The left thigh rail of a leg exerciser ends in a piece that slides in the rail and pivots at the hip.

Measure from the hip axis. The rail runs 48.3 mm above it, parallel to the machine's middle plane and 118 mm from it. The piece slides through a 12.2 mm collar bore; its mouth is 64.5 mm away at the shortest setting, with the knee hub's rim at 286.5 mm, and 254.5 mm at the longest. The user must see when that is reached.

The hip axle has a 12.2 mm bore that starts 71.2 mm from the middle plane and ends at 30 mm. A 3 mm cross pin passes through it 66.2 mm from the plane.

It takes 310 N along the line from knee to hip, or 30 N m at the collar's mouth if the knee hits its stop. Wiped with disinfectant. 300 a year.

One bent tube does the whole job without a weld. Both bores set 12 mm outside; I choose a 2 mm wall in S355, with a section modulus of 136 mm³.

From the rail the tube turns down by 48 degrees, runs 65 mm to the height of the hip axis, then turns inward into the axle. The first corner lies 43.5 mm from the hip axis, so with a bend radius of 20 mm the bend starts 12 mm clear of the collar.

The offset of 48.3 mm gives at most 310 x 48.3 / 136 = 110 MPa at that corner. At the axle's mouth, 46.8 mm inside the rail, it is 107 MPa. The knee's stop asks for more: 30,000 / 136 = 221 MPa at the collar's mouth, where S355 yields at 355.

A 3.1 mm hole takes the cross pin. A 2.5 mm cross hole comes into sight at the collar when the rail is fully out, with 32 mm of tube still inside. The tube is chromed after drilling, for the wiping.

The part in FreeCAD (millimetres):

```python
"""Left thigh crank."""

import math
import FreeCAD as App
import Part
from FreeCAD import Vector

EDGE = 0.5  # lead-in of bores and ends


def sin(angle):
    return math.sin(math.radians(angle))


def cos(angle):
    return math.cos(math.radians(angle))


ROD_D = 12
ROD_WALL = 2
BEND_R = 20
COLLAR_L = 34
MARK_D = 2.5  # a cross hole in each sliding tube comes into sight at its collar's mouth when the tube is fully out
THIGH_Y = 118
THIGH_RANGE = (265, 610)
THIGH_COLLAR = 210
THIGH_STROKE = 155
CRANK_ANGLE, CRANK_L, CRANK_END_Y = 48, 65, 30
HIP_COLLAR_L = 10
HIP_COLLAR_Y = 61.2
HIP_PIN_Y = HIP_COLLAR_Y + HIP_COLLAR_L / 2
HIP_PIN_HOLE = 3.1
HUB_D = 44


def bent_path(points):
    """A wire through the points, its corners rounded to the bend radius."""
    edges = []
    start = points[0]
    for before, corner, after in zip(points, points[1:], points[2:]):
        u = (before - corner).normalize()
        v = (after - corner).normalize()
        half = u.getAngle(v) / 2
        setback = BEND_R / math.tan(half)
        first = corner + u * setback
        last = corner + v * setback
        middle = corner + (u + v).normalize() * (BEND_R / math.sin(half) - BEND_R)
        edges.append(Part.LineSegment(start, first).toShape())
        edges.append(Part.Arc(first, middle, last).toShape())
        start = last
    edges.append(Part.LineSegment(start, points[-1]).toShape())
    return Part.Wire(edges)


def bent(points, d, wall=0):
    """A tube or, without a wall, a bar, bent through the points; its ends are chamfered."""
    path = bent_path(points)

    def sweep(radius):
        profile = Part.Circle(points[0], points[1] - points[0], radius).toShape()
        return path.makePipeShell([Part.Wire(profile)], True, False)

    rod = sweep(d / 2)
    if wall:
        rod = rod.cut(sweep(d / 2 - wall))
    ends = [f for f in rod.Faces if isinstance(f.Surface, Part.Plane)]
    return rod.makeChamfer(EDGE, [e for end in ends for e in end.OuterWire.Edges])


def cross_hole(center, direction, d):
    """A drill through the whole rod, centred on its axis."""
    start = center - direction * ROD_D
    return Part.makeCylinder(d / 2, 2 * ROD_D, start, direction)


def mark_holes(*places):
    """Along Y; they show that a telescope is fully out."""
    return Part.makeCompound([cross_hole(place, Vector(0, 1, 0), MARK_D) for place in places])


CRANK_MARK = Vector(THIGH_COLLAR + COLLAR_L + THIGH_STROKE - THIGH_RANGE[1], 0, 0)


def crank_path(side):
    """From the bend's corner: the rail runs to -x, the leg goes down and turns inward."""
    foot = (CRANK_L * cos(CRANK_ANGLE), -CRANK_L * sin(CRANK_ANGLE))
    return [
        Vector(HUB_D / 2 - THIGH_RANGE[0], 0, 0),
        Vector(0, 0, 0),
        Vector(foot[0], 0, foot[1]),
        Vector(foot[0], side * (THIGH_Y - CRANK_END_Y), foot[1]),
    ]


def crank_pin(side):
    end = crank_path(side)[-1]
    center = Vector(end.x, side * (THIGH_Y - HIP_PIN_Y), end.z)
    return cross_hole(center, Vector(cos(CRANK_ANGLE), 0, -sin(CRANK_ANGLE)), HIP_PIN_HOLE)


side = 1

crank = bent(crank_path(side), ROD_D, ROD_WALL)
crank = crank.cut(crank_pin(side))
crank = crank.cut(mark_holes(CRANK_MARK))

result = crank
Part.show(result)
```
